- Lower half of a housing for a satellite link antenna on a drone's canopy.
- The antenna is 70 mm across, 22 mm high and 90 g, taped down by its flat underside. Its lead goes down at the centre.
- Datum: the centre of the canopy's flat. That has M3 holes 26 mm to each side and 34 mm fore and aft, and an 8 mm hole for the lead.
- A foam ring, 100 mm outside, 70 mm inside and 2 mm thick, seals against the canopy. It has a 7.6 mm hole round each of the four screws. It works best squeezed by a third.
- The lid is 130 mm outside, with a 126.4 mm bore. A groove of 127.8 mm runs inside it, 2.4 to 3.2 mm above its lower edge.
- The lid must come off without a special tool.
- Rain, dust and sun. 50 a year.

Radio waves must pass and only 50 are needed a year, so I print the base in PA12. It has a 100 mm foot over the foam ring and widens to the lid's 130 mm.

Tightening screws on foam alone would leave its squeeze to chance. Four stops, 1.35 mm high, stand round the screw holes and set the 2 mm foam to a squeeze of about a third. The screw heads lie outside the antenna's edge.

A 126 mm lip enters the lid. Four short beads stand 0.7 mm proud of it and snap into the lid's groove. Each covers only 16 degrees, so the lid's rim can flex over them, and their upper and lower flanks slope for both directions. At the rear, under one bead, a 14 mm notch takes a coin that lifts the lid. Even the thinnest euro coins measure 1.67 mm, so a notch 1.5 mm high would shut them out by 0.17 mm; this one is cut down to 2 mm below the lid's edge. It stops at that edge, so that the bead above it stays whole. The floor is 2.5 mm thick.

The model, in CadQuery:

```python
"""Dome base. z = 0 is the foot's underside, 1.35 mm above the canopy's flat; the rear is at +y."""

import cadquery as cq

M3_CLEAR = 3.4
DOME_R = 65
DOME_FOOT_R = 50
DOME_SEAM = 31
DOME_FLOOR = 2.5
DOME_SCREWS = [(x, y) for x in (-26, 26) for y in (-34, 34)]
DOME_STOP = 1.35
DOME_STOP_D = 7
DOME_CABLE_HOLE = 8
DOME_BEADS, DOME_BEAD_ARC, DOME_NOTCH = 4, 16, (14, 2)

lip = DOME_R - 2
base = (
    cq.Workplane("XZ")
    .moveTo(DOME_CABLE_HOLE / 2, 0)
    .lineTo(DOME_FOOT_R, 0)
    .lineTo(DOME_FOOT_R, 5)
    .lineTo(DOME_R - 14, 5)
    .tangentArcPoint((DOME_R, 5 + 14), relative=False)
    .lineTo(DOME_R, DOME_SEAM - 0.8)
    .lineTo(DOME_R - 0.8, DOME_SEAM)
    .lineTo(lip, DOME_SEAM)
    .lineTo(lip, DOME_SEAM + 4)
    .lineTo(lip - 0.4, DOME_SEAM + 4.5)
    .lineTo(lip - 1.4, DOME_SEAM + 4.5)
    .lineTo(lip - 1.4, DOME_SEAM - 2)
    .lineTo(lip + 0.3, DOME_SEAM - 4)
    .lineTo(lip + 0.3, 6.7 + 12.3)
    .tangentArcPoint((lip + 0.3 - 12.3, 6.7), relative=False)
    .lineTo(DOME_FOOT_R - 2, 6.7)
    .lineTo(DOME_FOOT_R - 2, DOME_FLOOR)
    .lineTo(DOME_CABLE_HOLE / 2, DOME_FLOOR)
    .close()
    .revolve(360, (0, 0, 0), (0, 1, 0))
)

# short snap beads with 45 degree return faces, over which the lid's rim flexes
bead = (
    cq.Workplane("XZ")
    .polyline([
        (lip - 0.5, DOME_SEAM + 1.7),
        (lip, DOME_SEAM + 1.7),
        (lip + 0.7, DOME_SEAM + 2.4),
        (lip + 0.7, DOME_SEAM + 2.7),
        (lip, DOME_SEAM + 4),
        (lip - 0.5, DOME_SEAM + 4),
    ])
    .close()
    .revolve(DOME_BEAD_ARC, (0, 0, 0), (0, 1, 0))
)
for k in range(DOME_BEADS):
    base = base.union(bead.rotate((0, 0, 0), (0, 0, 1), 360 / DOME_BEADS * k - DOME_BEAD_ARC / 2))

# a coin lifts the lid off the rear bead; cut only downward, clear of the bead
notch = (
    cq.Workplane("XY", origin=(0, lip + 2.1, DOME_SEAM))
    .rect(DOME_NOTCH[0], 4)
    .extrude(-DOME_NOTCH[1])
)
base = base.cut(notch)

stops = cq.Workplane("XY").pushPoints(DOME_SCREWS).circle(DOME_STOP_D / 2).extrude(-DOME_STOP)
holes = cq.Workplane("XY").pushPoints(DOME_SCREWS).circle(M3_CLEAR / 2).extrude(4, both=True)
base = base.union(stops).cut(holes)

result = base
```
